When the door or hatch of a simulator cabin is latched, a zinc-plated steel cam, 24 mm wide, swings across a fixed keeper and draws the leaf onto a soft foam seal. This piece is the sliding face between them. The keeper's face is 30 × 60 mm with two M4 threads, 7 mm either side of its middle along the length. In the shut position the cam's face lies 10 mm above it. The cam arrives along the 60 mm length, from either end, and may start 1 mm too low because the seal is not yet squeezed. Someone leaning on the leaf loads the contact with 500 N. It runs dry and must not squeak or shed grease. Eight pieces a year.

Steel on painted aluminium would scrape, and grease is ruled out, so I choose acetal, which slides dry. Even with 500 N on it the cam presses with less than 1 MPa.

The pad covers the keeper, 30 × 60 mm, and is 10 mm thick to meet the cam. Each end falls away by 3 mm over 17 mm, a slope of 10°. That catches a cam standing 1 mm low with room to spare, and lifts it gently. Both ends have the ramp, so one pad serves either direction and can't be fitted the wrong way round. A flat of 26 mm remains in the middle, a little more than the cam's width, so the latch rests on level ground.

The M4 screws sit in 8.5 mm counterbores, 4 mm deep. A button head 2.2 mm high then lies 1.8 mm below the face, out of the cam's way. For eight a year milling from bar needs no mould: the profile first, on its side, then the bores.

The model, in build123d:

```python
"""Keeper pad."""

from functools import cache
from build123d import *

def both_sides(half):
    """An outline that is symmetric about y, from its corners at +x."""
    return [*half, *((-x, y, *rest) for x, y, *rest in reversed(half))]


CLEAR = {3: 3.4, 4: 4.5, 6: 6.6, 8: 9, 10: 11, 12: 13.5, 16: 17.5, 20: 20.5}
SKIN = 2
SEAL_GAP = 2
CAM_Z = 31
KEEPER_PAD_T, KEEPER_RAMP, KEEPER_HOLES, KEEPER_SINK = 10, (17, 3), ((0, -7), (0, 7)), (8.5, 4)  # the pad's ramps draw the leaf onto its seal
KEEPER = 30, 60, CAM_Z - SEAL_GAP - 2 * SKIN - KEEPER_PAD_T
HIGH = (Align.CENTER, Align.CENTER, Align.MAX)


def on_top(points, z):
    return [Pos(x, y, z) for x, y in points]


def outline(corners, plane=Plane.XY):
    """A sketch through corners (x, y) or (x, y, radius)."""
    with BuildSketch(plane) as sketch:
        Polygon(*[c[:2] for c in corners], align=None)
        for x, y, radius in (c for c in corners if len(c) == 3):
            fillet(sketch.vertices().sort_by_distance((x, y, 0))[0], radius)
    return sketch.sketch


def holes(places, diameter, depth):
    with Locations(*places):
        Cylinder(diameter / 2, depth, align=HIGH, mode=Mode.SUBTRACT)


@cache
def make_keeper_pad():
    (wide, long, _), (ramp, rise) = KEEPER, KEEPER_RAMP
    with BuildPart() as pad:
        extrude(outline(both_sides([(long / 2, 0), (long / 2, KEEPER_PAD_T - rise), (long / 2 - ramp, KEEPER_PAD_T)]), Plane.YZ), wide / 2, both=True)
        holes(on_top(KEEPER_HOLES, KEEPER_PAD_T), CLEAR[4], KEEPER_PAD_T)
        holes(on_top(KEEPER_HOLES, KEEPER_PAD_T), *KEEPER_SINK)
    return pad.part


result = make_keeper_pad()
```
